- Fills the window in a robot's nose with a dark face, and lets a safety scanner look out.
- Datum: floor under the robot's centre; nose at −y.
- Nose panel: 3 mm thick. Window 200 x 66 mm, corner radius 9, centred at y −454, z 181; the panel leans back 17° there. This part is bonded behind it.
- Scanner: beam level at z 199, turning about (0, −408). It needs a clear view of 65° to each side. Its head is about 44 mm across at the beam and 42 mm at z 207; its body reaches y −438 up to z 184. Play in the screw holes can bring panel and scanner 1.3 mm closer together.
- A 12 mm finger must not get through.
- Nothing may stand out beyond the panel.
- The face is seen close up and should look glossy.
- 400 a year, indoors.

The scanner needs a wide, low opening; a finger must not pass. I give the liner a slot 164 mm wide and nominally 13 mm high, level with the beam at z = 199. It runs through a collar that reaches 6 mm behind the face. The slot tapers inward at 4°, from about 12.3 mm high at the face to under 12 mm at the back. The taper is also the mould's draft.

The face is bowed at 450 mm radius and lies 7.5 mm behind the panel's surface at the middle, deeper toward the sides. So it is protected from knocks and clears the scanner's body. The collar's upper lip ends 3 mm in front of the scanner's head, which leaves 1.7 mm when the screw holes' 1.3 mm of play is used up. An 8 mm collar would end only 1 mm in front of the head, and the two could touch. The short collar needs the low slot: at nominally 13.5 mm it would still be 12.1 mm high where the lower lip ends, and a finger would pass; at 13 mm it is 11.6 mm there.

Round the face, short side walls lead forward to a flange that follows the inside of the panel. It laps the window by about 10 mm at the sides, 6 mm below and 7 mm above, for the glue.

Black ABS, 2.5 mm thick, moulded in a polished cavity, gives the gloss without paint.

The part in build123d (millimetres):

```python
"""Scanner liner."""

import functools
import math
from build123d import *

X, Y, Z = Vector(1, 0, 0), Vector(0, 1, 0), Vector(0, 0, 1)
SIDES = (1, -1)  # the robot's left, then its right
LENGTH = 950
TOP = 277
HEM = 66.5
BOND, BACK = 3.2, 5.7  # depths of the glue face and the back of what is bonded inside
SKIN_ROWS = [  # ties of the centre line, the hood's crease and the flank's edge, from the foot to the middle of the top
    ((0, 467, 20), (250, 417, 20), (339, 340, 20)),
    ((0, 465, 100), (255, 416, 100), (340, 335, 100)),
    ((0, 461, 170), (258, 412, 170), (341, 322, 170)),
    ((0, 436, 228), (262, 392, 230), (342, 304, 220)),
    ((0, 398, TOP), (272, 361, TOP), (344, 280, 254)),
    ((0, 349, TOP), (280, 316, TOP), (348, 236, 262)),
    ((0, 250, TOP), (293, 220, TOP), (350, 170, 263)),
    ((0, 120, TOP), (308, 110, TOP), (350, 85, 263)),
    ((0, 0, TOP), (311, 0, TOP), (350, 0, 263)),
]
HOOD_FULLNESS, FACET_CROWN = 0.58, 0.035
FLANK_X, FLANK_LEAN, FLANK_FLAT, FLANK_R = 356, 2, 215, 470
WINDOW_Z = 181
LINING_T = 2.5  # wall of the mouldings behind the skin
LINER_R, LINER_SUNK = 450, 7.5  # the bowed face lies wholly behind the panel
LINER, LINER_Z, LINER_LAP, SLOT_DEPTH = (201, 66, 9), 178.5, (10, 6), 6  # behind the panel
SCAN_Z, SCAN_Y, SCAN_SLOT = 199, -446, (164, 13, 3)


def rounded(corners, grow=0.0):
    """A face from its (x, y) or (x, y, radius) corners, grown all round."""
    face = Face(Wire.make_polygon([c[:2] for c in corners]))
    for x, y, r in (c for c in corners if c[2:] and c[2]):
        face = face.fillet_2d(r, [face.vertices().sort_by_distance((x, y, 0))[0]])
    if grow:
        face = Face(face.outer_wire().offset_2d(grow))
    return face if face.normal_at().Z > 0 else -face


def oblong(w, h, r):
    return rounded([(x * w / 2, y * h / 2, r) for x, y in ((1, 1), (-1, 1), (-1, -1), (1, -1))])


def arch(column, t):
    """A point on one of the three long lines of the skin; t counts ties from the nose's foot to the tail's."""
    half = [Vector(*row[column]) for row in SKIN_ROWS]
    ties = [Vector(p.X, -p.Y, p.Z) for p in half] + half[-2::-1]
    ties = [ties[0] * 2 - ties[1], *ties, ties[-1] * 2 - ties[-2]]
    k = min(max(int(t), 0), len(ties) - 4)
    t -= k
    shares = ((1 - t) ** 3, 3 * t**3 - 6 * t**2 + 4, -3 * t**3 + 3 * t**2 + 3 * t + 1, t**3)
    return sum((p * (w / 6) for p, w in zip(ties[k:], shares)), Vector())


def hood_point(u, t):
    """Nose, top and tail: u runs from one crease (-1) to the other (1)."""
    middle, crease = arch(0, t), arch(1, t)
    p = middle + (crease - middle) * ((1 - HOOD_FULLNESS) * u**2 + HOOD_FULLNESS * u**4)
    return Vector(u * crease.X, p.Y, p.Z)


def facet_point(u, t):
    """The crowned facet from the crease (0) to the flank's edge (1)."""
    crease, edge = arch(1, t), arch(2, t)
    out = (edge - crease).cross(arch(1, t + 0.01) + arch(2, t + 0.01) - crease - edge).normalized()
    return crease + (edge - crease) * u + out * ((edge - crease).length * FACET_CROWN * 4 * u * (1 - u))


def normal(surface, u, t):
    return (surface(u + 0.001, t) - surface(u - 0.001, t)).cross(surface(u, t + 0.001) - surface(u, t - 0.001)).normalized()


def on_nose(x, z):
    """The plane that touches the nose at x and z."""
    low, high = 0, 5
    while high - low > 1e-6:
        t = (low + high) / 2
        u = x / arch(1, t).X
        low, high = (t, high) if hood_point(u, t).Z < z else (low, t)
    out = normal(hood_point, u, t)
    return Plane(hood_point(u, t), Z.cross(out), out)


@functools.cache
def skin(depth=0.0):
    """The whole body as one solid, or what lies depth under its surface."""
    stations = [k / 2 for k in range(4 * len(SKIN_ROWS) - 3)]
    foot = SKIN_ROWS[0][0][2]

    def rib(points, side=1, x=None):
        points = [Vector(side * (x or p.X), p.Y, p.Z if 0 < k < len(points) - 1 else foot) for k, p in enumerate(points)]
        return Edge.make_spline(points, parameters=stations)

    def sunk(surface, u):
        return [surface(u, t) - normal(surface, u, t) * depth for t in stations]

    def plan(z):
        x, ys = FLANK_X - depth - (z - HEM) * math.tan(math.radians(FLANK_LEAN)), range(-480, 481, 30)
        flanks = [Edge.make_spline([Vector(s * (x - max(abs(y) - FLANK_FLAT, 0) ** 2 / (2 * FLANK_R)), y, z) for y in ys], parameters=list(ys)) for s in SIDES]
        return Wire([*flanks, *(Edge.make_line(flanks[0] @ k, flanks[1] @ k) for k in (0, 1))])

    crease = []
    for t in stations:
        a, b = normal(hood_point, 1, t), normal(facet_point, 0, t)
        crease.append(hood_point(1, t) - (a + b) * (depth / (1 + a.dot(b))))
    facet = [crease, *(sunk(facet_point, u) for u in (0.45, 0.9, 1.35))]
    ends = [rib(facet[-1], side, FLANK_X + 30) for side in SIDES]
    lofts = [[rib(crease, -1), *(rib(sunk(hood_point, k / 5)) for k in range(-4, 5)), rib(crease)]]
    for side, end in zip(SIDES, ends):
        lofts += [[rib(row, side) for row in facet], [rib(facet[-1], side), end]]
    faces = [Shell.make_loft([Wire([e]) for e in ribs]).face() for ribs in lofts]
    sills = [Edge.make_line(e @ 0, e @ 1) for e in ends]
    bottom = Face(Wire(sills + [e for f in faces for e in f.edges() if abs((e @ 0.5).Z - foot) < 0.01]))
    arches = Solid(Shell([*faces, bottom, *(Face(Wire(pair)) for pair in zip(ends, sills))])).fix()
    return (arches & Solid.make_loft([plan(foot + 10), plan(TOP + 20)], ruled=True)).solid()


WINDOW_VIEW = on_nose(0, WINDOW_Z)
LINER_VIEW, SLOT_VIEW = Plane((0, 10 - LENGTH / 2, LINER_Z), X, -Y), Plane((0, SCAN_Y, SCAN_Z), X, -Y)


def lining(view, outline):
    return Solid.extrude(view.offset(-70) * outline, view.z_dir * 90) - skin(BACK)


def behind(view):
    return Plane(view.origin, view.x_dir, -view.z_dir)


def tub(view, size, depth, draft, grow=0.0):
    """A block of (width, height, corner radius), grown all round, that narrows from the view's plane to that depth."""
    with BuildPart() as p:
        with BuildSketch(behind(view)):
            RectangleRounded(size[0] + 2 * grow, size[1] + 2 * grow, size[2] + grow)
        extrude(amount=depth, taper=draft)
    return p.part


def bonded(room, hollow):
    with BuildPart() as p:
        add(room)
        add(skin(BOND), mode=Mode.INTERSECT)
        if hollow:
            add(hollow, mode=Mode.SUBTRACT)
    return p.part


def scanner_liner_form():
    """The bowed black face in the nose's window; the scanner's slot runs level through it, and narrows to less than a finger."""
    def bow(depth):
        return Solid.make_cylinder(LINER_R - depth, 200, Plane(WINDOW_VIEW.location * Location((0, 100, -LINER_SUNK - LINER_R), (90, 0, 0))))

    with BuildPart() as room:
        add(lining(LINER_VIEW, oblong(*(size + 2 * lap for size, lap in zip(LINER, LINER_LAP)), LINER[2])))
        add(tub(LINER_VIEW, LINER, 46, 2, LINING_T) - bow(LINING_T))
        add(tub(SLOT_VIEW, SCAN_SLOT, 30, 3, LINING_T - 0.4) - bow(SLOT_DEPTH))
    with BuildPart() as hollow:
        add(tub(LINER_VIEW, LINER, 46, 2) - bow(0))
        add(tub(SLOT_VIEW, SCAN_SLOT, 30, 4))
    return room.part, hollow.part


result = bonded(*scanner_liner_form())
```
